- Sits between two rotary lip seals on an underwater propeller shaft, supports the outer one against water pressure, and keeps grease at both lips.
- Datum: floor of the seal bore, z outward.
- Bore: 16 mm.
- Inner seal: z = 0 to 4. Its outward face is open; only a case ring from 13.4 to 16 mm may be loaded.
- Outer seal: z = 7 to 11. Its flat back faces inward and starts at 7 mm diameter.
- Shaft: 5.98 mm, 5,000 rpm, must not be touched.
- Pressure on the outer seal: 15 bar, or 1.5 x 173 mm² = 260 N inward.
- Behind the outer seal it stays dry and greased.
- 240 a year.

Only 3 mm lies between the seals, and it must hold both a support and a grease space. Half goes to each.

The outer half is a web 1.5 mm thick with a 6.6 mm hole, 0.3 mm clear of the shaft. It reaches under the whole flat back of the outer seal. The inner half is bored to 13.5 mm. This leaves about 170 mm³ for grease, and a rim that lands on the inner seal's case ring and misses its lip.

The web spans a 6.75 mm radius. With its hole it bends to about 1.44 x 1.5 x (6.75/1.5)² = 44 MPa. That is too much for a plastic under lasting load and easy for 6061-T6. The outside is 15.9 mm, so it slides into the bore, and a small chamfer leads it in. All of it is plain turning from bar.

The model, in FreeCAD:

```python
"""Seal spacer. Z points outward; the floor of the seal bore lies at z = 137.5."""

import FreeCAD as App
import Part
from FreeCAD import Vector


def half_section(*corners):
    """A turned piece's outline, up the outside and down the inside: (diameter, z), with a third number for a chamfer."""
    points = []
    for before, here, after in zip(corners[-1:] + corners[:-1], corners, corners[1:] + corners[:1]):
        corner = Vector(here[0] / 2, 0, here[1])
        if len(here) == 2:
            points.append(corner)
            continue
        for other in (before, after):
            direction = (Vector(other[0] / 2, 0, other[1]) - corner).normalize()
            points.append(corner + direction * here[2])
    return points


def section(points):
    return Part.Face(Part.makePolygon(points + points[:1]))


SEAL_D = 16
SEAL_W = 4
SEAL_Z = (137.5, 144.5)
SEAL_BACKING = 6.6
SEAL_SPACER_D, GREASE_D, GREASE_FROM, GREASE_TO = SEAL_D - 0.1, 13.5, SEAL_Z[0] + SEAL_W, SEAL_Z[1] - 1.5
SEAL_SPACER = half_section((GREASE_D, GREASE_FROM), (SEAL_SPACER_D, GREASE_FROM, 0.3), (SEAL_SPACER_D, SEAL_Z[1]), (SEAL_BACKING, SEAL_Z[1]),
                           (SEAL_BACKING, GREASE_TO), (GREASE_D, GREASE_TO))

spacer = section(SEAL_SPACER).revolve(Vector(0, 0, 0), Vector(0, 0, 1), 360)

result = spacer
Part.show(result)
```
